- **Role:** on a flute, lets either of two keys close a third. Each key pushes a screw tip down on this part, which turns the third key's sleeve.
- **Datum:** the first screw along the shared hinge axis, and that axis for heights.
- **Sleeve:** 3.8 mm outside, from 1.7 to 9.9 mm. A cross pin at 6.0 mm (0.8 mm) and a spring catch at 8.5 mm (1.2 mm) must stay free. The catch stands out on the screws' side, 29° below level, to 5.25 mm from the axis.
- **Screw tips:** nylon, 1.2 mm across, at 0 and 11.6 mm. Both land 4.6 mm out from the axis and 0.7 mm above it.
- **Neighbours:** at each screw, the pushing key has a hub 5.8 mm across on the same axis, which must turn freely.
- **Load:** 2 N on a key 15 mm from the axis, so 6.5 N at one screw.
- **Volume:** 1,000 a year; the foundry pours bronze.

Both screws land beyond the ends of the sleeve's free length, so the part is a short hub with a long blade across it.

The hub is 2.8 mm wide and bored 3.9 mm for the sleeve. It sits between 2.0 and 4.8 mm, in the only stretch long enough to miss both the pin and the catch. A strap joins it to the blade.

The blade is 14 mm long and reaches 1.2 mm past each screw's centre. It starts 3.3 mm from the axis, 0.4 mm clear of the other keys' hubs, and its top is at 0.7 mm. Its lower inner edge clears the spring catch by only 0.1 mm, so the blade can't grow downward. At 2.5 × 1.7 mm, it is loaded worst by the far screw, 6.95 mm beyond the strap: 6.5 × 6.95 / 1.20 = 38 MPa, which is light for phosphor bronze.

Hub, strap and blade are investment cast as one, then silver-soldered to the sleeve. The blade is thick enough to fill well in the mould.

CAD program (FreeCAD, mm):

```python
"""Double lug.

The origin is on the hinge axis in the middle of the hub, 3.4 mm past the first screw.
HOLES and the _X places are measured along the flute, where the first screw is at 312.5.
"""

import math

import FreeCAD as App
import Part
from FreeCAD import Vector

SMALL, MEDIUM, LARGE = 7.5, 13.5, 14.5  # tone holes
TOP, OFFSET, SIDE, THUMB = 33, 56, -86, -90
HOLES = {  # x, angle, bore
    "trill 1": (82.5, SIDE, SMALL), "trill 2": (97.5, SIDE, SMALL), "upper C": (119, TOP, SMALL),
    "thumb B": (150.5, THUMB, MEDIUM), "B flat": (169.5, TOP, MEDIUM), "A": (191, TOP, MEDIUM),
    "upper G": (214, OFFSET, MEDIUM), "G sharp": (234.5, SIDE, LARGE), "lower G": (238.5, OFFSET, MEDIUM),
    "F sharp": (262, TOP, LARGE), "F": (287, TOP, LARGE), "E": (312.5, TOP, LARGE), "D": (343, TOP, LARGE)}
EYE_D, EYE_W, EYE_HOLE, LUG_T, EDGE = 5.8, 2.8, 3.9, 2.5, 0.7
BLADE = (3.3, 5.8)
BLADE_TOP = 0.7
DOUBLE_T = 1.7
DOUBLE_LUG_X = 315.9
D_TAIL_X = 324.1


def band(end, width, thickness=LUG_T):
    """A strap from the origin to an end (y, z)."""
    y, z = end
    length, r, x = math.hypot(y, z), width / 2, -thickness / 2
    outline = [
        Part.LineSegment(Vector(x, 0, -r), Vector(x, length, -r)),
        Part.Arc(Vector(x, length, -r), Vector(x, length + r, 0), Vector(x, length, r)),
        Part.LineSegment(Vector(x, length, r), Vector(x, 0, r)),
        Part.Arc(Vector(x, 0, r), Vector(x, -r, 0), Vector(x, 0, -r)),
    ]
    strap = Part.Face(Part.Wire([c.toShape() for c in outline])).extrude(Vector(thickness, 0, 0))
    rims = [e for e in strap.Edges if e.BoundBox.XLength < 0.1]
    strap = strap.makeFillet(EDGE, rims)
    return strap.rotated(Vector(0, 0, 0), Vector(1, 0, 0), math.degrees(math.atan2(z, y)))


def eye(d=EYE_D, width=EYE_W):
    hub = Part.makeCylinder(d / 2, width, Vector(-width / 2, 0, 0), Vector(1, 0, 0))
    return hub.makeFillet(EDGE, [e for e in hub.Edges if isinstance(e.Curve, Part.Circle)])


def link_blade(x0, x1, thickness):
    return Part.makeBox(x1 - x0, BLADE[1] - BLADE[0], thickness,
                        Vector(x0, BLADE[0], BLADE_TOP - thickness))


blade = link_blade(HOLES["E"][0] - 1.2 - DOUBLE_LUG_X, D_TAIL_X + 1.2 - DOUBLE_LUG_X, DOUBLE_T)

# the seat of a hinge tube
seat = Part.makeCylinder(EYE_HOLE / 2, 2 * EYE_D, Vector(-EYE_D, 0, 0), Vector(1, 0, 0))

result = eye().fuse(band((BLADE[1] - 1.4, -0.3), 2.4)).fuse(blade).cut(seat).removeSplitter()
Part.show(result)
```
